- Holds a distance sensor on the outside of a round display tray that travels on a robot.
- Datum: the tray's axis at its underside.
- The sensor looks straight ahead from 96 mm to the right and 34 mm up. Its front face lies 174 mm ahead of the axis.
- Sensor: 15 mm wide, 33 mm high with round ends, 6 mm deep.
- Tray wall: outer radius 188.9 mm at that height, widening upward by 1.5°. Behind the sensor it has a 10 mm hole for the lead.
- Nothing may reach further than 206 mm from the axis, where the robot's bumper ends.
- Customers' hands and bags brush against it; no other load.
- The tray is white ABS.
- Each robot has two trays with one such place on each: 2,000 a year.

The sensor faces straight ahead, but the tray's wall curves away behind it. The pod is therefore a hollow wedge: about 4.5 mm deep on the side near the middle and 23 mm on the outer side.

White ABS matches the tray and bonds well to it. The pod is moulded with 2 mm walls. Its front is an upright slot shape, 23 x 41 mm, which leaves 4 mm round the sensor. The opening is 0.15 mm larger than the sensor all round, 15.3 x 33.3 mm, and the sensor is glued in flush. Over 33 mm the moulding and the sensor's case can each be off by about 0.1 mm, 0.2 mm together. With 0.05 mm all round there would be only 0.1 mm to spare in all, and some sensors wouldn't go in; 0.15 mm all round gives 0.3 mm, and the glue fills what is left.

From the front the walls flare by 14°. Hands and bags slide off them, and the part leaves its mould easily. The rear edge is shaped to the tray's sloping wall, so the glue line is thin all the way and encloses the lead's hole.

The front edge is rounded by 1.5 mm. The furthest point lies about 204 mm from the axis, inside the bumper's reach.

The model, in FreeCAD:

```python
"""Right pod."""

import FreeCAD as App
import Part
from FreeCAD import Vector
from math import radians, tan

TRAY_R = 190
TRAY_H = 77
TRAY_DRAFT = 1.5
POD_X, POD_Z, POD_Y, POD_FACE, POD_FLARE = 96, 34, -174, (23, 41), 14
RANGER_FACE = (15, 33)


def slope(angle):
    return tan(radians(angle))


def tray_r(z):
    return TRAY_R - (TRAY_H - z) * slope(TRAY_DRAFT)


def tray_body():
    return Part.makeCone(tray_r(0), tray_r(TRAY_H), TRAY_H)


def slot_body(w, h, y, depth, flare=0):
    """An upright slot of w x h at y, running back by depth and widening by flare."""
    r1 = w / 2
    r2 = r1 + depth * slope(flare)
    c = (h - w) / 2

    def outline(points, z):
        points = [Vector(px, py, z) for px, py in points]
        return Part.Face(Part.makePolygon(points + points[:1]))

    middle = outline(
        [(POD_X - r1, y), (POD_X + r1, y), (POD_X + r2, y + depth), (POD_X - r2, y + depth)],
        POD_Z - c,
    ).extrude(Vector(0, 0, 2 * c))
    ends = []
    for side in (1, -1):
        z = POD_Z + side * c
        half = outline([(POD_X, y), (POD_X + r1, y), (POD_X + r2, y + depth), (POD_X, y + depth)], z)
        ends.append(half.revolve(Vector(POD_X, y, z), Vector(0, -side, 0), 180))
    return middle.multiFuse(ends).removeSplitter()


def pod_body(inset):
    w, h = (v - 2 * inset * (1 - slope(POD_FLARE)) for v in POD_FACE)
    return slot_body(w, h, POD_Y + inset, 35, POD_FLARE)


def ranger_body(grow, depth):
    return slot_body(RANGER_FACE[0] + 2 * grow, RANGER_FACE[1] + 2 * grow, POD_Y, depth)


def make_left_pod():
    p = pod_body(0)
    p = p.makeFillet(1.5, [e for e in p.Edges if abs(e.CenterOfMass.y - POD_Y) < 1e-3])
    p = p.cut(pod_body(2))
    p = p.cut(ranger_body(0.15, 2))  # takes up the scatter of moulding and sensor
    p = p.cut(tray_body())
    return p.removeSplitter()


part = make_left_pod()

result = part.mirror(Vector(0, 0, 0), Vector(1, 0, 0))
Part.show(result)
```
